This is the body of a small vibrating craft robot, 20,000 a year, used indoors. Measured from the tail tip, its underside takes 38 filament bundles, 1.7 mm across, in eleven rows 2.5 apart starting at 4.5; the rows hold 2, 3, seven times 4, 3 and 2 bundles, the outermost 3.9 off the centre line and the closest 2.3 apart. Each is folded round a staple 2.1 long and 1.5 high, turned 30° to the body's length, with 0.8 of filament beyond it. The top takes a 10 mm round motor on adhesive, centred at 29.5, and a foam pad 10 wide from 1 to 16.5. Soft wires are drawn tight round the body between 35 and 39, and a 23 mm fibre ball, centred at 49.2 and flattened behind at 40.5, is glued about 4.5 deep over the front. With the tail held, the ball may be pushed with 10 N. The shop works wood and buys no moulds.

Without moulds, I rout the body from bamboo strip, ten in a row, with the grain lengthwise to take the bending. The holes are 3 deep: 0.8 for the fold and 1.5 for the staple leave it 0.7 below the mouth. At 4.5 thick, 1.5 mm of wood remains behind them. A 0.2 chamfer leads each bundle in.

The plan is an oval, 14 at its widest, 18 from the tail. At the motor's centre it is still 12.5 wide, so after the 1 mm edge rounding 10.5 stays flat for the 10 mm motor. The same rounding gives the tied wires a bend instead of a sharp corner. The front narrows to 5.7 at 45 from the tail, with 1.5 corners, so that it parts the fibres.

At the four-hole row at 9.5, 10 N x 39.7 mm over about 21 mm³ is 19 MPa, well within bamboo along the grain. Walls between holes thin to 0.6, and 0.2 at the chamfers, so staples must go in square to the face, and keep their 30° turn to the grain so that they don't split it.

CAD program (build123d, mm):

```python
"""Brush head. Origin at the tail, on the tufted face."""

import math
from functools import cache
from build123d import *

HEAD_L, HEAD_W, HEAD_T = 45, 14, 4.5  # the neck runs on through the tied wires and 4.5 deep into the fibre ball
HEAD_WIDEST = 18  # from the tail
TAIL_R, FLANK_R = 5, 90
NECK_CORNER_R = 1.5
HEAD_EDGE_R = 1
HOLE_D, HOLE_DEPTH, HOLE_CHAMFER = 1.7, 3, 0.2
FIRST_ROW, ROW_PITCH = 4.5, 2.5
ROWS = [("Red", 2, 3), ("Red", 3, 2.6), ("Red", 4, 2.3), *[("Yellow", 4, 2.6)] * 3, *[("Green", 4, 2.6)] * 2,
        ("Green", 4, 2.3), ("Blue", 3, 2.6), ("Blue", 2, 2.6)]
ON_Z = (Align.CENTER, Align.CENTER, Align.MIN)
TUFTS = [(colour, -FIRST_ROW - row * ROW_PITCH, (k - (count - 1) / 2) * pitch)
         for row, (colour, count, pitch) in enumerate(ROWS) for k in range(count)]


def polar(radius, angle):
    return Vector(radius, 0).rotate(Axis.Z, angle)


def neck_half_width(x):
    return HEAD_W / 2 - FLANK_R + math.sqrt(FLANK_R**2 - (x + HEAD_WIDEST) ** 2)


def head_outline():
    """Oval brush head: a round tail, flanks that swell to the widest place and narrow to the neck."""
    run, swell = HEAD_WIDEST - TAIL_R, HEAD_W / 2 - TAIL_R
    blend = Vector(-TAIL_R, 0) + polar(TAIL_R, 90 - 2 * math.degrees(math.atan2(swell, run)))
    widest = (-HEAD_WIDEST, HEAD_W / 2)
    neck = (-HEAD_L, neck_half_width(-HEAD_L))
    with BuildSketch() as outline:
        with BuildLine():
            TangentArc(widest, blend, tangent=(1, 0))
            TangentArc(widest, neck, tangent=(-1, 0))
            mirror(about=Plane.XZ)
            ThreePointArc(blend, (0, 0), (blend.X, -blend.Y))
            Line(neck, (neck[0], -neck[1]))
        make_face()
        fillet(outline.vertices().group_by(Axis.X)[0], NECK_CORNER_R)
    return outline.sketch


@cache
def head_blank():
    with BuildPart() as blank:
        extrude(head_outline(), amount=HEAD_T)
        fillet(blank.edges().filter_by(Plane.XY), HEAD_EDGE_R)
    return blank.part


with BuildPart() as head:
    add(head_blank())
    with Locations([(x, y) for _, x, y in TUFTS]):
        Cylinder(HOLE_D / 2, HOLE_DEPTH, align=ON_Z, mode=Mode.SUBTRACT)
        Cone(HOLE_D / 2 + HOLE_CHAMFER, HOLE_D / 2, HOLE_CHAMFER, align=ON_Z, mode=Mode.SUBTRACT)

result = head.part
```
